- Second wheel of a lifter's primary chain drive; it must turn at 0.4 times the speed of a 12-tooth driver.
- Chain: ISO 606 08B, pitch 12.7 mm, roller 8.51 mm, inner width 7.75 mm.
- It sits on a freewheel's outer ring, 62 mm in diameter and 16 mm wide, whose keyway holds a key 6 mm wide that stands out 2 mm. The chain runs over the ring's middle.
- Torque 65 Nm, up to 87 Nm when the overload cut-out trips; about 44 rpm.
- Room: 76 mm radius to the bracket's foot. Along the axis, from the ring's outer end: a side plate 4.5 mm outwards, another chain 27 mm inwards.
- Dry, lightly greased, short duty. 600 a year.

The ratio sets 12 / 0.4 = 30 teeth. The pitch radius is 60.7 mm, and with the chain on it about 67 mm, so 9 mm remain to the bracket's foot.

The teeth are 7 mm wide for the 7.75 mm chain, with bevelled tips 127.2 mm across. Their gaps lie between the standard's limits, which leaves room for scatter in cutting and hardening.

The bore is 61.98 mm, a light press on the ring. The key carries the torque: 87 Nm at 31 mm radius is 2.8 kN, on 2 × 16 mm of key side 88 MPa. The hub is 80 mm across, which leaves 6.8 mm of steel over the keyway. It is flush with the ring's outer end and runs 5.5 mm past the inner one, still 5.5 mm short of the other chain.

C45 is turned, toothed, broached and hardened, then the bore is ground.

CAD program (CadQuery, mm):

```python
"""Large sprocket. Pressed and keyed on the freewheel's outer ring.
z = 0 is the outer face of the teeth and z runs inwards; the ring's outer end lies at z = -4.5."""

from math import cos, pi, radians, sin
import cadquery as cq

PITCH = 12.7
ROLLER_D = 8.51
TOOTH_W = 7
LARGE_TEETH = 30
SEAT_R, SEAT_ANGLE, FLANK_LENGTH, TOOTH_H = 4.35, 135, 5.5, 3.2  # ISO 606 tooth gap: the seat spans its angle less 90 / teeth; the tips stand over the pitch polygon
HUB_LENGTH = 24
HUB_NOSE = 6
FREEWHEEL = (30, 62, 16)
RING_KEY = (6, 4)
SEAT_TIGHT = 0.01


def turned(*profile):
    """A round piece from its (radius, z) profile."""
    return cq.Workplane("XZ").polyline(profile).close().revolve(360, (0, 0, 0), (0, 1, 0))


HUB = HUB_LENGTH + HUB_NOSE


def pitch_radius(teeth):
    return PITCH / 2 / sin(pi / teeth)


HUB_OVER = (FREEWHEEL[2] - TOOTH_W) / 2
LARGE_SPROCKET = dict(teeth=LARGE_TEETH, bore=FREEWHEEL[1] - 2 * SEAT_TIGHT, hub=40, front=-HUB_OVER, back=17, keyway=(RING_KEY[0], FREEWHEEL[1] / 2 + 2.2))


def sprocket_profile(teeth, bore, hub, front, back):
    tip, r = round(pitch_radius(teeth) * cos(pi / teeth) + TOOTH_H, 1), bore / 2
    return [(r + 0.5, front), (hub, front), (hub, 0), (tip - 3, 0), (tip, 1), (tip, TOOTH_W - 1), (tip - 3, TOOTH_W), (hub, TOOTH_W), (hub, back - 1),
            (r + 2.5, back - 1), (r + 2.5, back), (r + 0.5, back), (r, back - 0.5), (r, front + 0.5)]


def flank_radius(teeth):
    """Midway between the limits of ISO 606."""
    return round(ROLLER_D * (0.12 * (teeth + 2) + 0.008 * (teeth ** 2 + 180)) / 2)


def tooth_gap(teeth):
    """Half of the gap on the x axis: the seat's end, the flank's middle, and the flank's end, beyond the tip."""
    roller, r = pitch_radius(teeth), flank_radius(teeth)
    out, turn = radians((SEAT_ANGLE - 90 / teeth) / 2), FLANK_LENGTH / r
    x, y = roller - (SEAT_R + r) * cos(out), (SEAT_R + r) * sin(out)
    return [(x + r * cos(out - a), y - r * sin(out - a)) for a in (0, turn / 2, turn)]


def sprocket(teeth, keyway, **sizes):
    seat, middle, flank = tooth_gap(teeth)
    root = (pitch_radius(teeth) - SEAT_R, 0)
    gap = (
        cq.Workplane("XY")
        .moveTo(flank[0] + 3, 0)
        .lineTo(*flank)
        .threePointArc(middle, seat)
        .threePointArc(root, (seat[0], -seat[1]))
        .threePointArc((middle[0], -middle[1]), (flank[0], -flank[1]))
        .close()
        .extrude(TOOTH_W)
        .val()
    )
    gaps = cq.Workplane("XY").polarArray(0, 180 / teeth, 360, teeth).eachpoint(lambda loc: gap.moved(loc))
    wheel = turned(*sprocket_profile(teeth, **sizes)).cut(gaps)
    if keyway:
        wheel = wheel.cut(cq.Workplane("XY").box(keyway[1], keyway[0], 2 * HUB, centered=(False, True, True)))
    return wheel


result = sprocket(**LARGE_SPROCKET)
```
